Keep dust and fingers off the ball screw and rails of an upright hoist, 733 mm long, while its carriage runs beneath. Heights are taken from the screw's axis, widths from its centre plane. The screw and rails lie in a channel whose side walls, 55 mm out, end at 11 mm, and the carriage reaches out over these walls. The carriage's top passes at 21 mm, its side wings rise at 56 mm to each side, and the arm they carry passes over at 41 mm. The cover must lie in that space and touch none of them, even when pushed inward with 10 N at mid-length. It can be held only at the two ends, where lugs 50 mm wide have their faces at 29.5 mm and M3 threads 10 mm to each side, 5 mm from the end. The cover comes off once a year for greasing. Sixty hoists a year use one each.

With supports 723 mm apart, stiffness decides the section. A flat strip 106 mm wide and 2.5 mm thick has a second moment of only 138 mm⁴. Sloping both edges inward by 7 mm raises it to about 1,100 mm⁴. A 10 N push then gives 10 x 723³/(48 x 69,000 x 1,100) = 1.0 mm, and the edges have 1.8 mm to the carriage.

The crown's outside is at 32 mm, 9 mm below the arm, and its inside rests on the lugs. The edges end at 53 mm, 3 mm from the wings.

The edges' undersides are at 22.8 mm, which leaves the carriage a slot 11.8 mm high over each wall of the channel. The cover alone would therefore let in dust and a slim finger, and the screw turns only 47 mm behind the slot. So the channel's designer is asked for a strip brush along the outside of each wall, to be fitted before the hoist is used, with its bristles reaching 27 mm and leaning on the cover's edge. That edge lies 2 mm inside the wall's outer face, so the bristles are rooted 2.5 mm out from the wall and tilted inward by 12°. Over the 25 mm up to the edge they come in by 5.3 mm, and 4.5 mm would just touch it. The carriage's wings pass only 1.5 mm above the wall, too close for bristles to fold under them from there. The brush's holder must therefore lie between the height of the screw's axis and 10 mm below it, which leaves 12.5 mm under the wings and keeps the grease holes in the wall free. It may stand out 10 mm, as the gussets of the hoist's mast are 13 mm from the wall. After greasing, the bristles are combed out over the cover's edge.

Bristles only discourage a finger, so a label on the crown beside each slot also warns of the moving screw and carriage. A slim finger can still push through, and no rigid edge can close a slot that the carriage runs through. The lead engineer must therefore choose whether brushes and labels are enough, or whether the hoist needs a guard around it.

The section is constant, so it is extruded in 6063-T6, sawn to 732.4 mm and drilled. The length leaves 0.3 mm at each end. Two 4 mm holes at the bottom take button-head screws, and two countersunk holes at the top take flush ones.

The model, in CadQuery, is of the cover without its labels:

```python
"""Module cover. X is the height from the screw's axis, Y the width, and Z runs up from the hoist's lower end."""

import math

import cadquery as cq

BEND_R = 2
CLEAR = {3: 3.4, 4: 4.5, 5: 5.5, 6: 6.6, 8: 9}
WIDE = {3: 4, 4: 5.5, 5: 6.5, 6: 8, 8: 10}  # larger clearance
MODULE_L = 733
TONGUE = 10
COVER_PATH, COVER_T = [(25, -53), (32, -39), (32, 39), (25, 53)], 2.5
COVER_SCREW_Y, COVER_GAP, CROWN = (-10, 10), 0.3, COVER_PATH[1][0]
SUNK_HEAD = 2.24

# Inner side of the section
(end_x, end_y), (bend_x, bend_y) = COVER_PATH[:2]
bend = math.atan2(bend_x - end_x, bend_y - end_y)
inner_end = (end_x - COVER_T * math.cos(bend), end_y + COVER_T * math.sin(bend))
inner_bend = (CROWN - COVER_T, bend_y + COVER_T * math.tan(bend / 2))
inner = [
    (inner_end[0], -inner_end[1]),
    (inner_bend[0], -inner_bend[1]),
    inner_bend,
    inner_end,
]

cover = (
    cq.Workplane("XY", origin=(0, 0, COVER_GAP))
    .polyline(COVER_PATH + inner)
    .close()
    .extrude(MODULE_L - 2 * COVER_GAP)
)
cover = cover.edges("|Z").edges(">>X[-2]").fillet(BEND_R)
cover = cover.edges("|Z").edges(">X").fillet(BEND_R + COVER_T)

cover = (
    cover.copyWorkplane(cq.Workplane("YZ", origin=(CROWN, 0, 0)))
    .pushPoints([(y, TONGUE / 2) for y in COVER_SCREW_Y])
    .hole(WIDE[3])
)

# Seats for ISO 10642 screws.
cover = (
    cover.copyWorkplane(cq.Workplane("YZ", origin=(CROWN, 0, 0)))
    .pushPoints([(y, MODULE_L - TONGUE / 2) for y in COVER_SCREW_Y])
    .cskHole(CLEAR[3], SUNK_HEAD * 3, 90)
)

result = cover
```
